- Links the hip and knee drives of an exoskeleton's left leg along their outer faces, and sets the thigh's length.
- Datum: the hip axis, with x toward the knee and y toward the front of the thigh.
- Hip drive: M6 threads at x = 138 and 178, y = 54 mm. A parallel key, 5 mm wide and 50 mm long with round ends, is centred at x = 158, y = 46 mm and stands 2.5 mm proud.
- Knee drive: the same threads and key, mirrored, at the same distances from the knee axis. Two M6 pins with cam levers go in here by hand. A milled line on the drive's outer face, 138 mm from the knee axis, shows at the bar's front edge as the index for the length.
- Thigh length: 370 to 490 mm in steps of 10 mm, readable on the outer face.
- Load: 143 N·m in the plane of the leg, with no rattle as it reverses.
- 60 a year.

Pins in clearance holes would let the knee rock at every step, so the keys take the bending and the pins only set the length. One keyway, 5.04 mm wide, runs along the back and serves both drives. The worst flank pressure is 6 × 143,000 / (45² × 2.2) = 193 MPa, which calls for 7075.

The bar is 38 × 8 mm. At the weakest section, through a countersunk hip screw, the bending makes about 100 MPa.

It is 234 mm long, from x = 129 to 363 mm. At the 490 mm setting the knee's key ends at 357 mm and still lies fully in the keyway. Seventeen 6.2 mm holes at 10 mm pitch take the two pins at every setting. Milled ticks beside them give the scale, with longer ones at each 50 mm. The outer edges have a 1.5 mm chamfer.

The part in FreeCAD (millimetres):

```python
"""Thigh bar left. z = 0 is the drives' middle plane: the bar's back lies on their outer faces at z = -27, its outer face at z = -35."""

import FreeCAD as App
import Part
from FreeCAD import Vector

THIGH_RANGE = (370, 490)
THIGH_STEP = 10
CLEAR = {2.5: 2.9, 3: 3.4, 4: 4.5, 5: 5.5, 6: 6.6}
SUNK_HEAD = 2.24  # ISO 10642: head over thread diameter
TICK_W, TICK_DEPTH = 1.6, 0.4  # milled ticks
HALF = 27
BAR_SCREWS = [(138, 54), (178, 54)]
BAR_KEY, BAR_KEY_W, BAR_KEY_L, BAR_KEY_PLAY = (158, 46), 5, 50, 0.04  # DIN 6885 A; it slides in a D10 keyway
BAR, BAR_T = (129, 27, 363, 65), 8
Z = Vector(0, 0, 1)


def at_z(spots, z):
    return [Vector(x, y, z) for x, y in spots]


def slot(a, b, width, depth):
    """A round-ended slot between two centres, cut along z by the signed depth."""
    tip = (b - a).normalize() * (width / 2)
    side = Z.cross(tip)
    outline = Part.Wire([
        Part.Arc(a + side, a - tip, a - side).toShape(),
        Part.LineSegment(a - side, b - side).toShape(),
        Part.Arc(b - side, b + tip, b + side).toShape(),
        Part.LineSegment(b + side, a + side).toShape(),
    ])
    return Part.Face(outline).extrude(Z * depth)


def holes(points, way, d, depth, mouth):
    """Holes drilled the given way, with a 90 degree mouth of that diameter."""
    tools = []
    for p in points:
        tools.append(Part.makeCylinder(d / 2, depth, p, way))
        tools.append(Part.makeCone(mouth / 2, d / 2, (mouth - d) / 2, p, way))
    return tools


def sunk(points, way, d, depth):
    """Clearance holes for countersunk screws."""
    return holes(points, way, CLEAR[d], depth, SUNK_HEAD * d)


def rim_of(part, z):
    """The edges of the plain bar at height z."""
    return [e for e in part.Edges if all(abs(v.Z - z) < 1e-4 for v in e.Vertexes)]


def make_thigh_bar_right():
    (near, y), (far, _) = BAR_SCREWS
    pins, reach = range(THIGH_RANGE[0] - far, THIGH_RANGE[1] - near + 1, THIGH_STEP), (BAR_KEY_L - BAR_KEY_W) / 2 + 1
    top = HALF + BAR_T

    x0, y0, x1, y1 = BAR
    bar = Part.makeBox(x1 - x0, y1 - y0, BAR_T, Vector(x0, y0, HALF))
    corners = [e for e in bar.Edges if abs(e.Vertexes[0].Z - e.Vertexes[-1].Z) > 1]
    bar = bar.makeFillet(6, corners)
    bar = bar.makeChamfer(1.5, rim_of(bar, top))

    tools = sunk(at_z(BAR_SCREWS, top), -Z, 6, BAR_T)
    tools += holes([Vector(x, y, top) for x in pins], -Z, 6.2, BAR_T, 7)
    ends = at_z([(BAR_KEY[0] - reach, BAR_KEY[1]), (THIGH_RANGE[1] - BAR_KEY[0] + reach, BAR_KEY[1])], HALF)
    tools.append(slot(*ends, BAR_KEY_W + BAR_KEY_PLAY, BAR_KEY_W / 2 + 0.2))  # both housings' keys carry the bending here
    # a tick for each length, below and above its hole
    for length in range(THIGH_RANGE[0], THIGH_RANGE[1] + 1, THIGH_STEP):
        x = length - near
        tools.append(slot(Vector(x, y - 7, top), Vector(x, y - (19 if length % 50 == 0 else 13), top), TICK_W, -TICK_DEPTH))
        tools.append(slot(Vector(x, y + 5.5, top), Vector(x, y + 8, top), TICK_W, -TICK_DEPTH))
    return bar.cut(tools).removeSplitter()


part = make_thigh_bar_right()

result = part.mirror(Vector(0, 0, 0), Z)
Part.show(result)
```
